Side plate of a belt-driven robot shoulder, on the motor's side. Datum: shoulder axis on the face toward the arm; x outward, y up, mm.

- Two 608 bearings (22 x 7, clearance C3) at (0, 0) and (0, 64), standing 0.5 proud of that face. Here both shafts are fixed lengthwise.
- NEMA 17 motor behind, at (0, 110.8): pilot 22, four M3 on 31 square. It moves 0.75 up and down to tension its belt.
- Ceiling plate on the top edge, y 133: M4 screws at x 28 and 75, 4 mm dowels at x -29 and 62.
- Two ties to the opposite plate at (34.9, 63.0) and (-23.1, -40.9): spigots 6 x 4, M4 threads.
- Spring post, M3, at (90, 124): 11.6 N.
- Fork sensor, M3, at (-11.0, -11.0) and (-24.4, -24.4).
- Belts pull 113 N at the shoulder and 51 N at the motor stage.
- 180 a year.

The brief puts two bearings, a motor and two ties in one plane, which suits flat plate. I cut the outline from 7.94 thick 6061 by laser, then machine what locates something and tap the threads.

The thickness comes from the edges and the bearings. A 4 mm dowel in the top edge leaves 2 on either side. A bearing seat 6.5 deep leaves a lip of 1.4 with a 17 mm hole, which the outer ring stops on.

Seats are bored to 21.99, so the rings press in and hold the shafts lengthwise; the bearings' C3 clearance leaves room for that squeeze. The ties' holes are reamed in the same set-up, which places the opposite plate true to the bearings.

The motor's pilot and screws sit in upright slots with 1.5 of travel, so the belt is tightened without a tensioner. The top edge reaches out to x 98 to carry the spring post.

CAD program (CadQuery, mm):

```python
"""Motor cheek. Its origin is the shoulder axis on the motor's face; the brief's datum face, toward the arm, lies at z = CHEEK_T."""

import math
import cadquery as cq

PLATE_Z = 628
SHOULDER_Z = 495
ARM_UP = 45
TAIL_L = 25
CHEEK_T = 7.94
CHEEK_TOP = PLATE_Z - SHOULDER_Z
COUNTER_Y, MOTOR_Y = 64, 110.8  # centres for belts of 300 and 200
BEARING_D = 22
SEAT_DEPTH = 6.5
LIP_D = 17
SEAT_FIT = -0.01  # the motor cheek's seats to M6; the bearings have the clearance C3, as both their rings are pressed there
TIE_SPIGOT, TIE_SPIGOT_L = 6, 4  # the ties' spigots set the outer cheek on the motor cheek: the shafts skew by 3 minutes of arc at most
TIES = tuple((r * math.cos(math.radians(a)), r * math.sin(math.radians(a))) for r, a in ((72, 61), (47, -119.5)))
CHEEK_FOOT = ((44, 52), (18, -12), (-14, -50))
CHEEK_A_OUTLINE = ((-36, CHEEK_TOP), (98, CHEEK_TOP), (98, 115), (44, 100), *CHEEK_FOOT, (-31, -50), (-36, -20))
CHEEK_A_XS = (28, 75)
CHEEK_PIN_XS = (-29, 62)
SPRING_ANCHOR = (90, 124)
NEMA_HOLES = 31
NEMA_PILOT = 22
BELT_TAKE_UP = 0.75
FORK_HOLES = 19
PITCH = {2.5: 0.45, 3: 0.5, 4: 0.7, 5: 0.8, 6: 1}
CLEARANCE = {2.5: 2.9, 3: 3.4, 4: 4.5, 5: 5.5, 6: 6.6}
DOWEL_D = 4
DOWEL_L = 12
LEAD_IN = 0.3
TIGHT = -0.02
SIDES = (-1, 1)


def ream(work, size, points, depth):
    """Blind reamed holes with a lead-in, from the workplane."""
    return (
        work.pushPoints(points).hole(round(size - 0.2, 1), depth + 0.5)
        .pushPoints(points).cskHole(size, round(size + 2 * LEAD_IN, 1), 90, depth)
    )


def tap(work, size, points, depth):
    """Blind tapped holes, from the workplane."""
    return (
        work.pushPoints(points).hole(size - PITCH[size], depth + 2 * PITCH[size])
        .pushPoints(points).hole(size, depth)
    )


def grid(size, middle=(0, 0)):
    return [(middle[0] + i * size[0] / 2, middle[1] + j * size[1] / 2) for i in SIDES for j in SIDES]


def polar(radius, angle):
    return radius * math.cos(math.radians(angle)), radius * math.sin(math.radians(angle))


SEATS = [(0, 0), (0, COUNTER_Y)]
MOTOR_SCREWS = grid((NEMA_HOLES, NEMA_HOLES), (0, MOTOR_Y))
HOME_ANGLE = ARM_UP + 180
CHEEK_WINDOW = ((-3, COUNTER_Y / 2 - 2), (32, 20, 8))

window = (
    cq.Workplane("XY")
    .center(*CHEEK_WINDOW[0])
    .rect(*CHEEK_WINDOW[1][:2])
    .extrude(CHEEK_T)
    .edges("|Z")
    .fillet(CHEEK_WINDOW[1][2])
)

cheek = (
    cq.Workplane("XY")
    .polyline(CHEEK_A_OUTLINE)
    .close()
    .extrude(CHEEK_T)
    .edges("|Z")
    .edges("not >Y")
    .fillet(6)
    .cut(window)
)

# bearing seats
cheek = (
    cheek.copyWorkplane(cq.Workplane("XY", origin=(0, 0, CHEEK_T)))
    .pushPoints(SEATS)
    .hole(LIP_D)
    .pushPoints(SEATS)
    .cskHole(BEARING_D + SEAT_FIT, BEARING_D + 1, 90, SEAT_DEPTH)
)

# the motor slides to tighten its belt
cheek = (
    cheek.pushPoints([(0, MOTOR_Y)])
    .slot2D(2 * BELT_TAKE_UP + NEMA_PILOT + 0.5, NEMA_PILOT + 0.5, 90)
    .cutThruAll()
    .pushPoints(MOTOR_SCREWS)
    .slot2D(2 * BELT_TAKE_UP + CLEARANCE[3], CLEARANCE[3], 90)
    .cutThruAll()
)

# ties, spring anchor and fork
cheek = (
    cheek.pushPoints(TIES)
    .hole(CLEARANCE[4])
    .pushPoints([SPRING_ANCHOR] + [polar(TAIL_L + s * FORK_HOLES / 2, HOME_ANGLE) for s in SIDES])
    .hole(3)
)
# the tie seats are reamed in the set-up that bores the bearing seats
cheek = ream(cheek, TIE_SPIGOT, TIES, TIE_SPIGOT_L + 0.5)

# screws and dowels in the top edge
top = cq.Plane(origin=(0, CHEEK_TOP, CHEEK_T / 2), xDir=(1, 0, 0), normal=(0, 1, 0))
cheek = cheek.copyWorkplane(cq.Workplane(top))
cheek = tap(cheek, 4, [(x, 0) for x in CHEEK_A_XS], 11)
cheek = ream(cheek, DOWEL_D + TIGHT, [(x, 0) for x in CHEEK_PIN_XS], DOWEL_L / 2)

result = cheek
```
